Two bucket halves hang under a 6.35 mm turret plate and open like jaws, by 45 degrees each. Each half turns on a 7.94 mm stainless pin that runs the bucket's whole length, and a bearing block near either end of the bucket holds both pins. From the plate's underside, the pin axes are 18.65 mm down and 140 mm apart, even about the middle. Closing cylinder and silt together press each pin down on the more loaded block with about 500 N. The bucket's end wall turns close beside the block's outer face. It all works under sewage with grit and no grease. Two per machine make 200 a year.

One bar for both pins keeps their distance exact, and with it the meeting of the bucket's lips. It is sawn 164 mm long from 31.75 x 12.7 mm flat bar. The 12.7 mm thickness houses a 10 mm long flanged polymer bush, whose flange faces the bucket's wall, and 500 N on 8 x 10 mm is only 6 MPa.

The two bores are reamed to 10 mm, with a lead-in for pressing in the bushes. The bar's depth leaves 8 mm of metal below them, and its length 7 mm beyond them. Two M5 threads in the top edge, 80 mm apart, hang the block from the plate. They share 1,000 N, and screws from above reach nearly 10 mm into them. Aluminium, anodised, resists the wet.

CAD program (build123d, mm):

```python
"""Hinge block. Along z; x is up, from the hinges."""

import math
from build123d import *

UPRIGHT = Plane.XZ.location  # stands a flat outline up: its y becomes z


def grid(xs, ys):
    return [(x, y) for x in xs for y in ys]


THICK = 6.35
LEAD_IN = 0.5  # chamfer of bushes and of the seats of bushes and dowels
PIN_8 = dict(d=8, hole=8.4, bush=10, head=12.5, groove=6, clip=12, t=0.7)
BUSH_D = PIN_8["bush"]
TURRET_Z = 522
BUCKET_HINGE = Vector(70, 497)
HINGE_BLOCK, HINGE_BLOCK_T, HINGE_BLOCK_SCREWS = {"type": "rect", "w": 31.75, "h": 12.7}, 12.7, (-40, 40)


def side(y):
    """Drawn in x and z, facing -y, along the pins."""
    return Plane.XZ.offset(-y)


def end(x):
    """Drawn in y and z, facing +x, which is up."""
    return Plane.YZ.offset(x)


def rounded(points, radii, closed):
    """Lines through points, each corner rounded by its radius."""
    corners, edges = [], []
    for k, (point, radius) in enumerate(zip(points, radii)):
        if radius and (closed or 0 < k < len(points) - 1):
            a, b = ((points[i % len(points)] - point).normalized() for i in (k - 1, k + 1))
            half = math.radians(a.get_angle(b) / 2)
            reach = radius / math.tan(half)
            corners.append([point + a * reach, point + (a + b).normalized() * (radius / math.sin(half) - radius), point + b * reach])
        else:
            corners.append([point])
    for corner, following in zip(corners, corners[1:] + corners[:closed]):
        if len(corner) > 1:
            edges.append(Edge.make_three_point_arc(*corner))
        if (following[0] - corner[-1]).length > 1e-6:
            edges.append(Edge.make_line(corner[-1], following[0]))
    return Wire(edges)


def poly(*corners, r=0):
    """A face with corners (x, y), or (x, y, radius)."""
    return Face(rounded([Vector(*c[:2]) for c in corners], [c[2] if len(c) > 2 else r for c in corners], True))


def rect(x0, x1, y0, y1, r=0):
    return poly((x0, y0), (x1, y0), (x1, y1), (x0, y1), r=r)


def centred(width, height, r=0, at=(0, 0)):
    return rect(at[0] - width / 2, at[0] + width / 2, at[1] - height / 2, at[1] + height / 2, r)


def disc(d, at=(0, 0)):
    return Face(Wire.make_circle(d / 2, Plane((*at, 0))))


def profile(section):
    """The face of a stock section."""
    if section["type"] == "tube":
        return Face(disc(section["d"]).outer_wire(), [disc(section["d"] - 2 * section["wall"]).outer_wire()])
    if section["type"] == "round":
        return disc(section["d"])
    w, h, wall, r = section["w"], section["h"], section.get("wall"), section.get("r", 0)
    if section["type"] == "box":
        return Face(centred(w, h, r).outer_wire(), [centred(w - 2 * wall, h - 2 * wall, r - wall).outer_wire()])
    if section["type"] == "channel":
        return poly((-w / 2, 0), (w / 2, 0), (w / 2, h), (w / 2 - wall, h), (w / 2 - wall, wall), (wall - w / 2, wall), (wall - w / 2, h), (-w / 2, h))
    return centred(w, h, r)


def pad(plane, faces, depth, both=False, mode=Mode.ADD):
    """Sketches faces on plane and extrudes them."""
    with BuildSketch(plane) as sketch:
        add(faces)
    extrude(sketch.sketch, depth, dir=plane.z_dir, both=both, mode=mode)


def cut(plane, faces, depth, both=False):
    pad(plane, faces, depth, both, Mode.SUBTRACT)


def holes(plane, spots, d, depth, both=False):
    cut(plane, [disc(d, tuple(spot)[:2]) for spot in spots], depth, both)


def spin(outline, plane=Plane.XY, mode=Mode.ADD):
    """Revolves an outline of (radius, height) corners, or a face, about the plane's normal."""
    with BuildSketch(Plane(plane.location * UPRIGHT)) as sketch:
        add(outline if isinstance(outline, Face) else poly(*outline))
    revolve(sketch.sketch, Axis(plane.origin, plane.z_dir), mode=mode)


def seats(plane, spots, d, half):
    """Reamed bores that reach half to each side of plane, with a lead-in at both mouths."""
    mouth = [(0, half), (d / 2 + LEAD_IN, half), (d / 2, half - LEAD_IN)]
    for spot in spots:
        spin(mouth + [(r, -z) for r, z in mouth[::-1]], Plane(plane.location * Pos(*spot)), Mode.SUBTRACT)


def block(section, half, x, y):
    """Bar stock along z, its middle at x, y."""
    pad(Plane((x, y, 0)), profile(section), half, both=True)


HINGE_DROP = TURRET_Z - THICK - BUCKET_HINGE.Y

with BuildPart() as part:
    block(HINGE_BLOCK, BUCKET_HINGE.X + 12, HINGE_DROP - HINGE_BLOCK["w"] / 2, 0)
    seats(side(0), grid((0,), (-BUCKET_HINGE.X, BUCKET_HINGE.X)), BUSH_D, HINGE_BLOCK_T / 2)
    holes(end(HINGE_DROP), grid((0,), HINGE_BLOCK_SCREWS), 5, -13)

result = part.part
```
